On the lower rotors of a coaxial drone, two folding blades sit between a hub and a clamp. This note is about the clamp: four a drone, 120,000 a year.

Datum: the rotor's axis and the clamp's face toward the hub. Each blade turns on a steel sleeve, 11.97 outside and 8.2 inside, at 38 either side of the axis. The sleeves enter the clamp, which rests on them and not on the hub's 38 mm boss, whose top lies 0.6 away. An M8 button-head bolt, 14 across the head, goes through each sleeve into the hub.

A fixed tube of 18 mm runs through the middle and must never touch the clamp. At 2,500 rpm each blade pulls outward with 4.6 kN, half of it on the clamp. It works in spray and fertiliser dust.

With 2.3 kN pulling at each end on every flight, I want sound metal without pores, so the clamp is forged in 6061-T6, then drilled, bored and anodised.

It is a bar 26 wide and 5 thick that swells to 46 round the middle. The seats for the sleeves are bored 12 across and 2.4 deep, so the sleeves carry the pull and the bolts only clamp. At a seat about 75 mm² is left, and 2.3 kN gives 31 MPa there, against a yield of about 276.

The centre hole is 22, which leaves 2 mm all round the fixed tube. A raised ring 3 high surrounds it and makes up some of the section lost to the hole and to the recess on the hub's side. Blends of 14 radius lead from the round middle to the arms, and the edges slope 12 degrees so that the forging leaves its die.

The model, in build123d:

```python
"""Lower clamp."""

from collections import namedtuple
from math import radians, tan
from build123d import *

Bore = namedtuple("Bore", "at along d depth thread ream", defaults=(0, False))
Z = Vector(0, 0, 1)
BOTH = (1, -1)
PITCH = {3: 0.5, 4: 0.7, 5: 0.8, 6: 1.0, 8: 1.25}
CLEAR = {3: 3.4, 4: 4.5, 5: 5.5, 6: 6.6, 8: 8.2}
DRAFT = 1
FORGE_DRAFT = 4
HUB_BOSS = 38
PIVOT_R = 38
CLAMP_T = 5
STEM_HOLE = 22
SLEEVE_SEAT = (12, 2.4)


def point(frame, *xyz):
    return (frame * Pos(Vector(*xyz))).position


def way(frame, direction):
    return point(frame, direction) - frame.position


def facing(at, z_dir, x_dir=None):
    return Plane(Vector(at), x_dir=x_dir, z_dir=Vector(z_dir)).location


def outline(points, radius=0, plane=Plane.XY):
    points = [tuple(p)[:2] for p in points]
    if sum(a[0] * b[1] - a[1] * b[0] for a, b in zip(points, points[1:] + points[:1])) < 0:
        points.reverse()
    with BuildSketch(plane) as sketch:
        Polygon(*points, align=None)
        if radius:
            fillet(sketch.vertices(), radius)
    return sketch.sketch


def turned(profile, at=Pos(), mode=Mode.ADD):
    """Revolves (r, z) points about the z axis of a place."""
    revolve(outline(profile, plane=Plane(at * Plane.XZ.location)), Axis(at.position, way(at, Z)), mode=mode)


def rod(a, b, d, d_end=None):
    a, b = Vector(a), Vector(b)
    plane, length = Plane(a, z_dir=b - a), (b - a).length
    return Solid.make_cone(d / 2, d_end / 2, length, plane) if d_end else Solid.make_cylinder(d / 2, length, plane)


def boss(root, tip, d, draft=DRAFT):
    """A drafted boss or core pin, d across at its tip."""
    return rod(root, tip, d + 2 * (Vector(tip) - Vector(root)).length * tan(radians(draft)), d)


def cut(*solids):
    add(list(solids), mode=Mode.SUBTRACT)


def drill(bores):
    for b in bores:
        r = (b.d - PITCH[b.d] if b.thread else b.d) / 2
        mouth = [(b.d / 2, 0), (b.d / 2, b.thread), (r, b.thread)] if b.thread else [(r, 0)]
        turned([(0, 0), *mouth, (r, b.depth), (0, b.depth + 0.6 * r)], facing(b.at, b.along), Mode.SUBTRACT)


CLAMP_BORES = [Bore((s * PIVOT_R, 0, CLAMP_T), -Z, CLEAR[8], CLAMP_T + 1) for s in BOTH]
STEM_BORE = Bore((0, 0, CLAMP_T + 3), -Z, STEM_HOLE, CLAMP_T + 4)


def clamp_forging():
    with BuildPart() as part:
        with BuildSketch() as plan:
            Circle(HUB_BOSS / 2 + 4)
            SlotCenterToCenter(2 * PIVOT_R, 26)
            fillet(plan.vertices().filter_by(lambda v: abs(v.X) < PIVOT_R - 1 and abs(v.Y) > 1), 14)
        extrude(amount=CLAMP_T, taper=3 * FORGE_DRAFT)
        add(boss((0, 0, CLAMP_T), (0, 0, CLAMP_T + 3), 31, 20))
        cut(boss((0, 0, 0), (0, 0, 4), 24, 20))
    return part.part


bores = [*CLAMP_BORES, STEM_BORE]

seat, sunk = SLEEVE_SEAT
with BuildPart() as part:
    add(clamp_forging())
    drill(bores)
    for s in BOTH:
        turned([(0, 0), (seat / 2 + 0.3, 0), (seat / 2, 0.3), (seat / 2, sunk), (0, sunk)], Pos(s * PIVOT_R, 0, 0), Mode.SUBTRACT)

result = part.part
```
